We need the front end of a drone's round body. It closes the body, holds the airspeed probe and takes the front of the hatch.

Datum: the body's axis and the front edge of the shells. The outside continues the shells' curve, r = 104 (1 − (d/654)^2.6)^0.42 mm, with d = 540 at the datum and 654 at the tip.

- **Shells:** 1.3 mm thick. The lower one stays on for good. The upper one is the hatch, held by two M3 screws 8 mm aft of the datum, 70° either side of the top.
- **Probe:** a 10 mm tube on the axis, fixed for good, with two 3 mm hoses running aft.
- **Arming socket:** 90 mm forward, 135° from the top to starboard. Body 12 mm, flange 16 × 1.5 mm.
- **Side rails:** they start 14.3 mm aft, beside the parting plane.

Air loads are small. It lives in sun and rain. 25 a year.

This is a double-curved shell with several seats, and 25 a year do not pay for a tool. I print it in ASA, which stands sun and rain, then fill and paint it. It is to stand on its open lip on the bed. As drawn it can't: the two hatch bosses lean aft as they go in, and reach 0.85 mm past the lip's edge. Before it is printed, both must be cut off flush with that edge, 14 mm aft of the datum, which still leaves 2 mm of plastic behind the insert holes.

The wall is 1.3 mm, two beads. Behind the datum a lip, 1.6 mm thick, runs 14 mm under both shells, with 0.1 mm for glue. It stops just short of the rails.

The probe sits 44.5 mm deep in a 10.2 mm bore, which keeps it straight while the glue sets. A floor with a 7.8 mm hole stops the tube and lets both hoses through. The first 10 mm behind the tip is solid round the bore. After that an 18 mm boss carries on.

The hatch screws get 10 mm bosses for melted-in M3 inserts, because a printed thread would wear as the hatch is opened. The arming socket has a 12.2 mm hole in an 18 mm boss, with its flange's seat sunk 1 mm.

The model, in build123d:

```python
"""Nose cone. x runs to port, y aft along the body's axis, z up; the shells' front edge lies at y = -600, not at the origin."""

import math
from build123d import *

SIDES = (1, -1)  # port, starboard
BOND = 0.1  # glue line under a formed shell
SEAM = 0.3  # between two shells
WALL = 1.3  # printed walls: two beads
INSERT_D = 4
NOSE_Y, WAIST_Y, TAIL_Y, HULL_R = -714, -60, 689, 104
NOSE_FULLNESS, TAIL_FULLNESS = (2.6, 0.42), (1.8, 0.72)
SHELL = 1.3
NOSE_JOINT = -600
HATCH_END = -110
LIP = 14  # lap of a printed section under the formed shells
HATCH_SCREWS = (NOSE_JOINT + 8, HATCH_END - 7)
HATCH_TURN = 70  # degrees from the top: a screw near each corner holds the hatch's sides down in flight
PROBE_D = 10
PROBE_SEAT = 45
ARMING_D = 12
ARMING_Y = -690
ARMING_TURN = -135


def rod(a, b, d):
    way = Vector(b) - Vector(a)
    return Solid.make_cylinder(d / 2, way.length, Plane(a, z_dir=way))


def hull_radius(y):
    end, (p, q) = (NOSE_Y, NOSE_FULLNESS) if y < WAIST_Y else (TAIL_Y, TAIL_FULLNESS)
    return HULL_R * max(1 - ((y - WAIST_Y) / (end - WAIST_Y)) ** p, 0) ** q


def hull_slope(y):
    return (hull_radius(y + 0.05) - hull_radius(y - 0.05)) / 0.1


def inner_radius(y, inset):
    return hull_radius(y) - inset * math.hypot(1, hull_slope(y))


def hull(*outline):
    """A piece of the fuselage, revolved from an outline of points (r, y) and runs (y0, y1, inset from the outside)."""
    edges, ends = [], []
    for item in outline:
        if len(item) == 2:
            ends += [Vector(*item)] * 2
            continue
        y0, y1, inset = item
        ys = [y0 + (y1 - y0) * (1 - math.cos(math.pi * k / 14)) / 2 for k in range(15)]
        edges.append(Edge.make_spline([(inner_radius(y, inset), y) for y in ys]))
        ends += [edges[-1] @ 0, edges[-1] @ 1]
    edges += [Edge.make_line(a, b) for a, b in zip(ends[1::2], ends[2::2] + ends[:1])]
    return Solid.revolve(Face(Wire(edges)), 360, Axis.Y).rotate(Axis.Y, 20)


def on_hull(y, turn=0, depth=0.0):
    """A place on the fuselage with z along its outward normal; turn is measured about the axis from the top."""
    return Rot(0, turn, 0) * Pos(0, y, hull_radius(y)) * Rot(math.degrees(math.atan(hull_slope(y))), 0, 0) * Pos(0, 0, -depth)


NOSE_LUGS, SILL_LUGS = [[on_hull(y, s * HATCH_TURN, SHELL + SEAM) for s in SIDES] for y in HATCH_SCREWS]
ARMING_ON_HULL = on_hull(ARMING_Y, ARMING_TURN, 1)

under, bore, floor = SHELL + BOND, PROBE_D / 2 + 0.1, NOSE_Y + PROBE_SEAT
with BuildPart() as cone:
    add(hull((NOSE_Y + 0.5, NOSE_JOINT - SEAM - SHELL, 0), (NOSE_JOINT - SEAM, NOSE_JOINT + LIP, under), (NOSE_JOINT + LIP, NOSE_JOINT - 5, under + 1.6),
             (NOSE_JOINT - 8, NOSE_Y + 10, WALL), (9, NOSE_Y + 10), (9, floor + 3), (bore - 1.2, floor + 3), (bore - 1.2, floor), (bore, floor), (bore, NOSE_Y + 0.5)))
    for lug in NOSE_LUGS:  # for the hatch
        add(lug * rod((0, 0, -8), (0, 0, 0), 10))
        add(lug * rod((0, 0, -10), (0, 0, 1), INSERT_D), mode=Mode.SUBTRACT)
    add(ARMING_ON_HULL * rod((0, 0, -5), (0, 0, -0.2), ARMING_D + 6))  # boss and seat of the arming socket
    add(ARMING_ON_HULL * (rod((0, 0, -6), (0, 0, 0), ARMING_D + 2 * BOND) + rod((0, 0, 0), (0, 0, 3), ARMING_D + 4.4)), mode=Mode.SUBTRACT)

result = cone.part
```
